- Job: closes the open top of a tin robot's head and gives it a hat-like crown.
- Mates with the head cup only. Measured from the plane of the cup's rim: the outside is a cylinder 33 mm across for 1.8 mm down, then a cone that runs inward at 30 degrees to the horizontal, to 29.2 mm across. The edge between the two has a 0.6 mm radius.
- It goes on last, from above. Nothing inside the head can be reached after that.
- People will lift the toy by it: 125 g, so about 1.2 N.
- The surface is lacquered before forming and is in full view. Dry room.
- 10,000 a year.

With no access from inside, the cap has to lock from outside, and the cone under the cup's cylinder is the place to do it. I draw the cap from 0.25 mm tinplate, in one piece with its tabs.

The skirt has to slip over the cup, whose rim stops in the round under the brim. It is 33.1 mm inside: at 33 mm, the same as the cup outside, it would have no play for lacquer or for scatter in the drawing. The brim's edge has a 0.85 mm radius. With 0.7 mm the cap could sink 0.1 mm further before the rim met the round, and would sit loose on its tabs. Four tabs, each about 2.6 mm wide, are folded 60 degrees inward, which lays them along the 30 degree cone. Each fold starts 0.5 mm above the skirt's edge, so a slit 0.3 mm wide and 0.5 mm deep on either side frees the tab from the skirt there: without the slits it would tear, or fold too low to hold the cap tight. Lifting the toy puts only about 0.3 N on each. They sit at the diagonals.

The crown is 28.4 mm across and rises 3.7 mm above the brim. That step gives the hat its shape and stiffens the thin top. The brim is 33.6 mm across, just one sheet thickness and the play outside the cup all round: it stands out 0.3 mm.

The model, in build123d:

```python
"""Head cap. Heights count up from the underside of the head's neck; the cup's rim is at 26.2."""

from math import cos, radians, sin, tan
from build123d import *

TIN = 0.25  # the sheet's thickness: tinned DC01
COLLAR_R, COLLAR_H, COLLAR_CORNER, COLLAR_SLOPE = 16.5, 24.4, 0.6, 30  # a cone leads out to the brim
BRIM_H, CROWN_R, CROWN_H = 26.8, 14.2, 30.5
CAP_TABS, CAP_TAB_ARC, CAP_TAB_L = 4, 9, 1.3
CAP_SLIT_ARC = 1  # 0.3 mm on either side of each tab, to free its fold
CAP_PLAY = 0.05  # all round the cup, for lacquer and scatter in the drawing
SKIRT_R = COLLAR_R + CAP_PLAY  # inside


def ray(radius, angle):
    return Vector(radius * cos(radians(angle)), radius * sin(radians(angle)))


def outline(corners):
    """A face from corners (x, y) or (x, y, radius)."""
    with BuildSketch() as sketch:
        Polygon(*[c[:2] for c in corners], align=None)
        for x, y, radius in [c for c in corners if len(c) == 3 and c[2]]:
            fillet(sketch.vertices().sort_by_distance((x, y, 0))[0], radius)
    face = sketch.face()
    return face if face.normal_at().Z > 0 else -face


def band(path, thick, start=(0, 0), heading=0):
    """The edge view of sheet along its middle line. The path holds lengths, and bends (angle, inside radius)."""
    at, rails = Vector(*start), ([], [])
    for step in path:
        for rail, side in zip(rails, (90, -90)):
            first = at + ray(thick / 2, heading + side)
            if isinstance(step, tuple):
                centre = at + ray(step[1] + thick / 2, heading + (90 if step[0] > 0 else -90))
                rail.append(Edge.make_three_point_arc(*[centre + (first - centre).rotate(Axis.Z, step[0] * f) for f in (0, 0.5, 1)]))
            else:
                rail.append(Edge.make_line(first, first + ray(step, heading)))
        at = (rails[0][-1] @ 1 + rails[1][-1] @ 1) / 2
        heading += step[0] if isinstance(step, tuple) else 0
    ends = [Edge.make_line(rails[0][k] @ -k, rails[1][k] @ -k) for k in (0, -1)]
    face = Face(Wire([*rails[0], *rails[1], *ends]))
    return (face if face.normal_at().Z > 0 else -face), at


def straightened(path, thick=TIN):
    """A tab's path before its last bend is folded at assembly."""
    *before, lead, (angle, radius), tail = path
    return (*before, lead + radians(abs(angle)) * (radius + thick / 2) + tail)


def turned(corners):
    """A solid of revolution about Z from corners (radius, height) or (radius, height, rounding)."""
    with BuildPart() as body:
        revolve(Plane.XZ * outline(corners), Axis.Z)
    return body.part


def inside(corners, wall):
    """The corners of a revolved form that runs from the axis to the axis, a wall further in."""
    out = []
    for before, (r, z, *rounding), after in zip([None, *corners], corners, [*corners[1:], None]):
        if before is None or after is None:
            out.append((0, z + (wall if before is None else -wall)))
            continue
        a, b = Vector(r - before[0], z - before[1]).normalized(), Vector(after[0] - r, after[1] - z).normalized()
        at = Vector(r, z) + (a + b).rotate(Axis.Z, 90) * (wall / (1 + a.dot(b)))
        out.append((at.X, at.Y, *[size - wall if a.cross(b).Z > 0 else size + wall for size in rounding]))
    return out


CAP = [(0, COLLAR_H - 5), (SKIRT_R + TIN, COLLAR_H - 5), (SKIRT_R + TIN, BRIM_H, 0.85), (CROWN_R + 0.1, BRIM_H, 0.5), (CROWN_R, CROWN_H, 1.3), (0, CROWN_H)]


def mirrored(path):
    return tuple((-step[0], step[1]) if isinstance(step, tuple) else step for step in path)


def sector(face, arc=CAP_TAB_ARC):
    with BuildPart() as body:
        revolve(Plane.XZ * face, Axis.Z, arc)
    return body.part


folded = True

fold = 90 - COLLAR_SLOPE
path = (0.02, (fold, COLLAR_CORNER), CAP_TAB_L)
skirt = COLLAR_H + CAP_PLAY * tan(radians(COLLAR_SLOPE)) + COLLAR_CORNER * tan(radians(fold / 2))  # where the folds start
with BuildPart() as cap:
    add(turned(CAP))
    add(turned(inside(CAP, TIN)), mode=Mode.SUBTRACT)
    split(bisect_by=Plane.XY.offset(skirt - 0.5))
    with PolarLocations(0, CAP_TABS, 45 - CAP_TAB_ARC / 2 - CAP_SLIT_ARC):  # room for each tab and its two slits
        add(sector(band((0.5,), TIN, (SKIRT_R + TIN / 2, skirt), -90)[0], CAP_TAB_ARC + 2 * CAP_SLIT_ARC), mode=Mode.SUBTRACT)
    with PolarLocations(0, CAP_TABS, 45 - CAP_TAB_ARC / 2):  # tabs folded under the cup's collar
        add(sector(band(mirrored(path if folded else straightened(path)), TIN, (SKIRT_R + TIN / 2, skirt + 0.02), -90)[0]))

result = cap.part
```
